Dusty, damp air leaves a robot's brush housing through a suction hose. The hose needs a firm connection on the housing's roof.

- Roof: aluminium, 4 mm thick, with a plain 30 mm hole. The space below the roof must stay free of anything that catches fluff.
- Hose: 32 mm bore, pushed on from above along the hole's axis. It starts to bend 30 mm above the roof.
- The housing moves up and down by 40 mm in use, so the hose tugs at the connection in all directions.
- Air flow about 15 litres a second; at least 20 m/s is wanted to carry dust.
- The joint must be airtight and is never taken apart.
- Water and neutral cleaner.

Quantity: 1,500 a year.

A short round part with a step on each side of a flange is a lathe job, and starting from tube leaves little to bore. I choose 6061 aluminium, because the roof is aluminium too and a different metal could corrode it in the wet.

The joint is permanent, so it is glued. A thread in a 4 mm roof would have only two or three turns. The foot is 29.94 mm across, which leaves a thin film of glue in the 30 mm hole, and it ends level with the roof's underside, where fluff would otherwise catch. A 35 mm flange, 3 mm thick, sets the depth and braces the stub against the hose's tug.

Above the flange a 32 mm spigot rises to 26 mm over the roof. Its last 3 mm taper to 30 mm to start the hose. The spigot is smooth and no larger than the hose's bore, so by itself it neither holds the hose against the tug nor seals it. I therefore fit a stainless worm-drive clamp, 9 mm wide and for 25 to 40 mm, round the hose. It sits on the 20 mm of full diameter between flange and taper, and presses the hose onto the spigot all round.

The bore is 26 mm, or 531 mm². At 15 litres a second the air moves at 28 m/s.

The part in build123d (millimetres):

```python
"""Hose stub."""

from build123d import *

def outline(points, plane=Plane.XY):
    """A face through (u, v) corners; (u, v, r) is rounded."""
    with BuildSketch(plane) as sketch:
        Polygon(*[p[:2] for p in points], align=None)
        for u, v, r in (p for p in points if len(p) == 3):
            fillet(sketch.vertices().sort_by_distance((u, v, 0))[0], r)
    return sketch.sketch.face()


def turned(profile):
    """The solid of an (r, z) outline about z."""
    return Solid.revolve(outline(profile, Plane.XZ), 360, Axis.Z)


PIPE_D = 32
HUMP_ROOF = 4
STUB_HOLE = 30
STUB_H = 26  # leaves 20 mm of full diameter for the 9 mm hose clamp
STUB = [(STUB_HOLE / 2 - 0.5, -HUMP_ROOF), (STUB_HOLE / 2 - 0.03, 0.5 - HUMP_ROOF), (STUB_HOLE / 2 - 0.03, 0), (17.5, 0), (17.5, 3), (PIPE_D / 2, 3), (PIPE_D / 2, STUB_H - 3), (PIPE_D / 2 - 1, STUB_H)]
STUB_BORE = 26

with BuildPart() as stub:
    add(turned([(STUB_BORE / 2, -HUMP_ROOF), *STUB, (STUB_BORE / 2, STUB_H)]))

result = stub.part
```
